On a cable reel the tether runs over a grooved measuring wheel, and a roller has to press it down so that the count stays true.

The tether is 6.5 mm thick, with a soft plastic jacket, and stands 1 mm proud of the wheel's rims. The roller turns on a fixed steel post of 9.94 mm diameter between two cheeks 20 mm apart. Springs pull the post toward the wheel with 17 N. Slots let the post's axis stand from 24.2 to 31 mm off the tether's back, and at least 5 mm of lift must remain for dirt and thick spots. A 12 mm guide rod passes 34 mm from the post's axis, centre to centre.

The tether moves at up to 36 m/min, wet and gritty, in both directions. No one will oil it. 200 a year.

Because the tether stands proud of the wheel's rims, a plain cylinder can press it. It needs no groove and so no alignment from side to side.

I turn it from acetal rod. Acetal runs dry on steel, takes water well and is kind to the jacket, so the roller needs neither bush nor ball bearing. At 36 m/min it turns about 230 times a minute, and its bore slides at 0.12 m/s. The pressure there is 17 / (10 x 19) = 0.09 MPa, a light duty for acetal.

The diameter is 50 mm. That puts the axis 25 mm off the tether, with 0.8 mm left to follow a thin or worn cable and 6 mm to rise over a thick spot. About 3 mm stays free to the guide rod.

The roller is 19 mm long, which leaves 0.5 mm at each cheek. Its bore is 10.1 mm, loose enough for fine grit to wash through. Chamfers of 1 mm keep the outer edges off the jacket.

CAD program (CadQuery, mm):

```python
"""Cable roller. Presses the tether into the measuring wheel's groove with 17 N."""

import cadquery as cq

LEAD_IN = 0.4
CARRIAGE_GAP = 10
ROLLER_R = 25

half = CARRIAGE_GAP - 0.5
roller = (
    cq.Workplane("XY")
    .workplane(offset=-half)
    .circle(ROLLER_R)
    .circle(5.05)
    .extrude(2 * half)
    .edges(cq.selectors.RadiusNthSelector(-1))
    .chamfer(1)
    .edges(cq.selectors.RadiusNthSelector(0))
    .chamfer(LEAD_IN)
)

result = roller
```
